- Seals the battery hatch of a floating drone against 1 m of water (10 kPa). The hatch is opened at every battery change.
- Datum: centre of the hatch opening, on the flat deck.
- Deck: octagonal pad 139 mm across flats, corner radius 18.5; opening 116 across flats, corner radius 7.
- The hatch bears on it with a rib 2 mm wide, 58.5 to 60.5 mm from the centre at the flats, and with its outer rim. Round each screw its underside is solid for a width of 33 mm, from inside the opening's edge out to the rim.
- Four hard collars, 5 mm in diameter, stop the hatch 1.6 mm above the deck. They stand at radius 64, on the x and y axes, with a screw through each.
- Two 3.4 mm pegs pass at (-64, 7) and (64, 7).
- Finger-tightened screws supply all the closing force.
- Salt water, sun, 10 to 50 °C.
- 4,000 a year.

Four finger-tightened screws must close a long seal, so the material has to be soft: closed-cell sponge, which takes up hardly any water. At 2.5 mm thick it is pressed to the 1.6 mm gap, a squeeze of 36%. The collars set that squeeze, not the user's fingers.

The ring covers the whole deck pad, from 116 to 139 mm across flats, so it can be stuck down by its full width and stays put when the hatch is lifted.

The collar holes are 5 mm and the peg holes 3.8. At the flats the collar holes begin 61.5 mm from the centre, 1 mm outside the line of the sealing rib. The hatch is solid there and presses all 3.5 mm of sponge between hole and opening, so water that comes down a screw is still outside the seal.

It is a flat outline with plain holes, so a steel-rule die cuts it from sheet in one stroke.

The part in OpenSCAD (millimetres):

```openscad
// Hatch gasket.

$fn = 96;

hatch_af = 138;
opening_af = 116;
hatch_corner = 18;
hatch_gasket_t = 2.5;
hatch_stop_d = 5;
thumb_at = 64;
peg_hole = 3.8;
pegs = [[-thumb_at, 7], [thumb_at, 7]];

// The hatch's outline, or one parallel to it.
module octagon(across) {
    corner = hatch_corner + (across - hatch_af) / 2;
    offset(r = corner)
        rotate(22.5)
            circle(r = (across / 2 - corner) / cos(22.5), $fn = 8);
}

linear_extrude(height = hatch_gasket_t)
    difference() {
        octagon(hatch_af + 1);
        octagon(opening_af);
        for (a = [0 : 90 : 270])
            rotate(a)
                translate([thumb_at, 0])
                    circle(d = hatch_stop_d);
        for (p = pegs)
            translate(p)
                circle(d = peg_hole);
    }
```
